- Holds a hollow pivot shaft, its worm drive and grease at one corner of a robot; 40 a year.
- Datum: pivot axis and hull's middle plane. x toward the hull's near end, y down, z outward.
- Hull wall: inner face z 118, 12 thick, bore 84. M6 screws at (±38, −38), (±22, 70); 6 mm dowel at (0, 70).
- Shaft bearing 50 × 72 × 12 from z 108; seal 55 × 68 × 8 ending at z 130.
- Worm wheel, 86.5 across, at z 89.5; its clutch reaches in to z 57.
- Worm along x at y 54.16, z 89.5, in bearings 35 × 11 at x ±31 to ±42. Its motor bolts on at x −47.5: M5 at ±20 square, pilot 35.
- Motor plate at z 31: spigot 87.97, M5 at (±38, ±38), 4 mm dowel at (27, 42).
- Encoder head from above at z 45.5: 10 mm stem, M3 at x ±13.
- Room: x to 53, y −68 to 81, x − y to 95.7. Drive motor, 80 across, along z at (−88.6, −15.6), from z 31 to 124; its end lies in a pocket of the hull wall.
- Worm thrust 5 kN.

Shaft and worm must keep their centre distance under 5 kN of thrust, so one solid block carries both worm seats and the shaft's outer one. At 40 a year I mill it from 6061: a casting would need a pattern, and its bores would be cut anyway.

An 88 mm cavity opens toward the motor plate and leaves 0.75 mm round the worm wheel. Beyond it lie the bearing seat, 0.01 under size to grip the ring, a 64 mm shoulder, and the seal. The outside ends in a spigot of 83.97 that centres the block in the hull wall.

The worm's 35 mm bore enters from the motor's side only and stops at x 42. There a ring down to 27 mm takes the thrust: 5,000 N / 390 mm² = 13 MPa. The motor's pilot closes the other end, and takes the thrust when it reverses: 5,000 N / 4 = 1.25 kN on each M5 screw, or 88 MPa over its 14.2 mm².

Below y 48 the block begins only at z 60, which saves about 0.24 kg. The lower edges are rounded by 3 mm.

CAD program (CadQuery, mm):

```python
"""Gear housing b."""

import math
import cadquery as cq

PITCH = {3: 0.5, 4: 0.7, 5: 0.8, 6: 1, 8: 1.25}
TAP_DRILL = {3: 2.5, 4: 3.3, 5: 4.2, 6: 5, 8: 6.8}
SLIP, LEAD_IN = 0.03, 0.5  # taken off a shaft that slides into an H7 bore; chamfer
PIN_FIT, SEAT_FIT = 0.02, 0.01  # a hole is this much under size to grip a dowel or key, or a bearing's outer ring


def grid(xs, ys):
    return [(x, y) for x in xs for y in ys]


def both(size, about=0):
    return (about - size, about + size)


HULL_V = 130
SIDE_T = 12
SIDE_V = HULL_V - SIDE_T
CASE_A, CASE_TOP, CASE_BOTTOM, CASE_R, CASE_V = 47.5, 48, -80, 10, 31
CAVITY_D, SPIGOT_D, CASE_SHOULDER_D, WORM_RELIEF_D = 88, 84, 64, 27
CASE_STEP = (-48, 60)  # below this y (up, before the mirror), the housing begins at this z
CASE_SCREWS, CASE_DOWEL, CASE_THREAD = grid(both(38), [38]) + grid(both(22), [-70]), (0, -70), 13
PLATE_SCREWS, PLATE_DOWEL, PLATE_THREAD = grid(both(38), both(38)), (27, -42), 13
B6910 = (50, 72, 12)
B7202 = (15, 35, 11)
PIVOT_SEAL = (55, 68, 8)
OUTER_V = 108
ENCODER_V, ENCODER_D, ENCODER_SCREW = 45.5, 10, 13
WORM_M = 2.5
WHEEL_Z = 32
WORM_D = 28
WORM_ANGLE = math.degrees(math.asin(WORM_M / WORM_D))
WORM_LEAD = math.pi * WORM_M / math.cos(math.radians(WORM_ANGLE))
WHEEL_D = WHEEL_Z * WORM_LEAD / math.pi
WORM_B = -(WHEEL_D + WORM_D) / 2
WORM_END = 42
CLUTCH_END = 18.5
WORM_V = OUTER_V - CLUTCH_END
WORM_MOTOR_HOLES, WORM_MOTOR_THREAD = grid(both(20), both(20)), 11


def level(z, up=1):
    """The plane at z with the piece's own x and y; up=-1 looks at it from below, so that y changes sign."""
    return cq.Plane((0, 0, z), (1, 0, 0), (0, 0, up))


def below(points):
    return [(x, -y) for x, y in points]


def holes(body, face, points, d, depth):
    return body.cut(cq.Workplane(face).pushPoints(points).circle(d / 2).extrude(-depth))


def tapped(body, face, points, m, depth):
    """Blind threads, drilled three pitches deeper."""
    body = holes(body, face, points, m, depth)
    return holes(body, face, points, TAP_DRILL[m], depth + 3 * PITCH[m])


def seat(body, face, d, depth):
    """A bore with a 90 degree lead-in."""
    lead_in = cq.Solid.makeCone(d / 2 + LEAD_IN, d / 2, LEAD_IN, face.origin, face.zDir * -1)
    return holes(body, face, [(0, 0)], d, depth).cut(cq.Workplane(obj=lead_in))


WORM_FACE = cq.Plane((-CASE_A, WORM_B, WORM_V), (0, 1, 0), (-1, 0, 0))
CASE_ROOF = cq.Plane((0, CASE_TOP, ENCODER_V), (1, 0, 0), (0, 1, 0))


def make_gear_housing_a():
    """Holds the pivot's outer bearing and seal, the worm and the clutch; its spigot sits in the hull wall. Drawn with y up; the mirror at the end turns y down."""
    p = (
        cq.Workplane(level(CASE_V))
        .center(0, (CASE_TOP + CASE_BOTTOM) / 2)
        .rect(2 * CASE_A, CASE_TOP - CASE_BOTTOM)
        .extrude(SIDE_V - CASE_V)
        .edges("|Z").edges(">Y").fillet(CASE_R)
        .edges("|Z").edges("<Y").fillet(3)  # the lower edges
    )
    spigot = (
        cq.Workplane(level(SIDE_V))
        .circle((SPIGOT_D - SLIP) / 2)
        .extrude(HULL_V - SIDE_V)
        .faces(">Z").chamfer(LEAD_IN)
    )
    p = p.union(spigot)
    p = seat(p, level(CASE_V, -1), CAVITY_D, OUTER_V - CASE_V)
    p = holes(p, level(OUTER_V, -1), [(0, 0)], B6910[1] - SEAT_FIT, B6910[2])
    p = seat(p, level(HULL_V), PIVOT_SEAL[1], PIVOT_SEAL[2])
    p = holes(p, level(HULL_V), [(0, 0)], CASE_SHOULDER_D, SIDE_T)
    step = (
        cq.Workplane(level(CASE_V))
        .center(0, (CASE_BOTTOM + CASE_STEP[0]) / 2)
        .rect(2 * CASE_A, CASE_STEP[0] - CASE_BOTTOM)
        .extrude(CASE_STEP[1] - CASE_V)
    )
    p = p.cut(step)
    p = seat(p, WORM_FACE, B7202[1], CASE_A + WORM_END)
    p = holes(p, WORM_FACE, [(0, 0)], WORM_RELIEF_D, CASE_A + WORM_END + 1.5)
    p = tapped(p, WORM_FACE, WORM_MOTOR_HOLES, 5, WORM_MOTOR_THREAD)
    p = tapped(p, level(SIDE_V), CASE_SCREWS, 6, CASE_THREAD)
    p = holes(p, level(SIDE_V), [CASE_DOWEL], 6 - PIN_FIT, 10)
    p = tapped(p, level(CASE_V, -1), below(PLATE_SCREWS), 5, PLATE_THREAD)
    p = holes(p, level(CASE_V, -1), below([PLATE_DOWEL]), 4 - PIN_FIT, 8)
    p = holes(p, CASE_ROOF, [(0, 0)], ENCODER_D, 8)
    p = holes(p, CASE_ROOF, grid(both(ENCODER_SCREW), [0]), 3, 9)
    return p


part = make_gear_housing_a()

result = part.mirror("XZ")
```
